Design the left half of an arm that reaches round the front of a rubber track and carries a stabiliser wheel ahead of it; a right half meets it at the track's middle plane. From the front idler's axle, the track reaches 97 mm forward and 82.5 mm sideways. The arm bolts with M10 to the ends of two axles, 89 mm from the middle plane: the idler's, and a road wheel's 183 mm behind and 34 mm below. The idler shifts level from 22 mm back to 9 mm forward to tension the track; the road axle stays put. A 5 mm fork cheek, centred 36.5 mm from the middle plane, butts on the arm's front and holds a wheel axle 225 mm ahead of the idler. That cheek brings 800 N. Outdoors; 1,600 a year.

The arm has to follow the idler while the road axle stays still, so it gets a round 10.5 mm hole at the idler and a slot at the road axle. The arm slopes 10.5° and the idler moves level, so the slot is cut 10.5° off the arm's line.

I laser-cut 6 mm S355 plate, 50 mm wide, and bend it once to an 8 mm inside radius. The front lies 108 mm ahead of the idler axle, 11 mm clear of the track; the side has 6.5 mm. A whole U would be 190 mm wide and 325 mm deep, and its first leg would strike the brake's ram at the second bend. Halves butt-welded in the middle avoid that.

The cheek twists the flat front: 800 N × 113 mm = 90 N m, about 160 MPa in shear, equal to 280 MPa in tension. That rules out S235. The leg's free end is rounded to 20 mm.

The part in CadQuery (millimetres):

```python
"""Left yoke half."""

import math
import cadquery as cq

HEAVY = 6
CARCASS = 8
CLEAT_H = 9
WHEEL_R = 80
ROAD_X, ROAD_Z = 199, WHEEL_R + CARCASS + CLEAT_H
IDLER_X, IDLER_Z = 382, 131
TENSION = (-22, 9)  # travel of the front axle
YOKE_V, YOKE_H, YOKE_REACH = 89, 50, 108  # inside half width, bar height, idler axle to the bar's inside
YOKE_SPAN = math.hypot(IDLER_X - ROAD_X, IDLER_Z - ROAD_Z)
YOKE_ANGLE = math.atan2(IDLER_Z - ROAD_Z, IDLER_X - ROAD_X)


def stabiliser_yoke():
    """Flat bar bent round the track's nose; z runs rearward from its front face. It goes with the idler, and slides on the road wheel's bolt."""
    idler = HEAVY + YOKE_REACH
    length = idler + YOKE_SPAN + 25
    outside = YOKE_V + HEAVY
    r = 8  # inside of the bend
    piece = (
        cq.Workplane("XZ")
        .lineTo(-(YOKE_V - r), 0)
        .tangentArcPoint((-outside, HEAVY + r), relative=False)
        .lineTo(-outside, length)
        .lineTo(-YOKE_V, length)
        .lineTo(-YOKE_V, HEAVY + r)
        .tangentArcPoint((-(YOKE_V - r), HEAVY), relative=False)
        .lineTo(0, HEAVY)
        .close()
        .extrude(YOKE_H / 2, both=True)
        .edges("|X and >Z")
        .fillet(20)
    )
    axle_hole = cq.Workplane("YZ", origin=(0, 0, idler)).circle(5.25).extrude(-2 * YOKE_V)
    slot = (
        cq.Workplane("YZ", origin=(0, 0, idler + YOKE_SPAN))
        .transformed(rotate=(0, 0, 90 - math.degrees(YOKE_ANGLE)))
        .center(sum(TENSION) / 2, 0)
        .slot2D(TENSION[1] - TENSION[0] + 1 + 10.5, 10.5)
        .extrude(-2 * YOKE_V)
    )
    return piece.cut(axle_hole).cut(slot)


result = stabiliser_yoke()
```
